A breaker's spring-loaded cradle is held by this lever, which in turn leans on a small catch. Positions are from the lever's own pivot, x toward the cradle, z up, in the latched state.

- Pivot: a 4 mm pin.
- Cradle: 1.5 mm thick, hardened. Its nose, a corner rounded by 0.4 mm, lies at (4.8, 4.6), with a flank that falls toward the cradle at 27°. It pushes upward, square to that flank, with 86 N.
- Catch: an upright hardened face at x = -0.5 with its top edge at z = -11.1. It stops the lever's lower end from moving forward and may take up to 30 N. The lower end may reach down to z = -11.9.
- Once the catch drops, the cradle must push the lever aside by itself.
- A spring leg of 0.7 mm wire returns the lever, pressing forward at about (0.4, 6.1).
- It must work for years on one greasing.

The lever has a short tooth above the pivot and a long tail below it. The tooth's underside follows the cradle's flank at 27°. With the corners rounded, the two meet 0.6 to 0.9 mm from the nose, where the push has a lever of 2.7 to 3.1 mm about the pivot. The catch holds the tail at least 11.1 mm below the pivot, so it sees at most 86 x 3.1 / 11.1 = 24 N.

That slope also makes it let go. Friction acts at 6.3 mm on the tooth and 2 mm on the pin, so the cradle wins up to a friction of about 2.7 / 8.3 = 0.33. Grease keeps it well below.

I blank it from 1.5 mm C45 and harden it, because both contacts are narrow edges that slide under load. Tumbling smooths them, and a phosphate coat holds the grease. The rounded tail overlaps the catch by about 0.65 mm. The edge behind the tooth is straight, for the spring leg.

The model, in build123d:

```python
"""Latch."""

from build123d import *

def polar(radius, angle):
    return turned(Vector(radius, 0), angle)


def turned(point, angle):
    return Vector(point).rotate(Axis.Z, angle)


def corner(point, radius=0):
    return point.X, point.Y, radius


PIN_PLAY = 0.1
CRADLE = Vector(15.5, 47)
LATCH = Vector(-20.5, 46.5)
LATCH_TRIP = 13.2
HARD_T = 1.5
AXLE_D = 4
HUB_R = 3.8
RIM, NOSE, BITE, TOOTH_SLOPE = 31.5, 172.5, 1.8, 27  # the cradle's end: radius, angle of its nose; the latch's tooth
TRIP_BAR = Vector(-27, 35)
CATCH_X = 6
CATCH = 0.8
WIRE = 0.7
LATCH_COIL_R = 3.6
LATCH_SPLAY = 45
LATCH_LEGS = (7.5, 5)
LATCH_SPRING_TIP = turned((LATCH_COIL_R, LATCH_LEGS[1]), LATCH_SPLAY)
TOOTH, TAIL = CRADLE + polar(RIM, NOSE) - LATCH, TRIP_BAR + Vector(CATCH_X, -CATCH / 2) - LATCH  # as the latch sees them
LATCH_BACK = turned(LATCH_SPRING_TIP, -LATCH_TRIP).X + WIRE / 2
LATCH_OUTLINE = [
    (-HUB_R, HUB_R, 3.3), (-HUB_R, -3, 3), *[corner(TAIL + Vector(x, z), r) for x, z, r in ((-2.2, 0.9, 0.5), (0, 0, 0.3), (0, 2.1, 1))], (HUB_R, -2, 3),
    *[corner(TOOTH + turned((x, z), -TOOTH_SLOPE), r) for x, z, r in ((-1, 0, 0.4), (BITE, 0, 0.3), (-1.3, 2.4, 1.5))],
    (LATCH_BACK, 7.3, 0.5), (LATCH_BACK, HUB_R, 0.8)]
LATCH_HOLES = [((0, 0), AXLE_D + PIN_PLAY)]
CUT = Mode.SUBTRACT


def rounded(corners):
    with BuildSketch() as sketch:
        Polygon(*[c[:2] for c in corners], align=None)
        for x, y, radius in corners:
            if radius:
                fillet(sketch.vertices().sort_by_distance((x, y))[0], radius)
    return sketch.sketch


def plate(plane, corners, thickness, holes=(), mode=Mode.ADD):
    """Extrudes an outline with its holes (place, diameter) to both sides of a plane."""
    with BuildSketch(plane) as sketch:
        add(rounded(corners))
        for place, diameter in holes:
            with Locations(place):
                Circle(diameter / 2, mode=CUT)
    extrude(sketch.sketch, amount=thickness / 2, both=True, mode=mode)


with BuildPart() as latch:
    plate(Plane.XZ, LATCH_OUTLINE, HARD_T, LATCH_HOLES)

result = latch.part
```
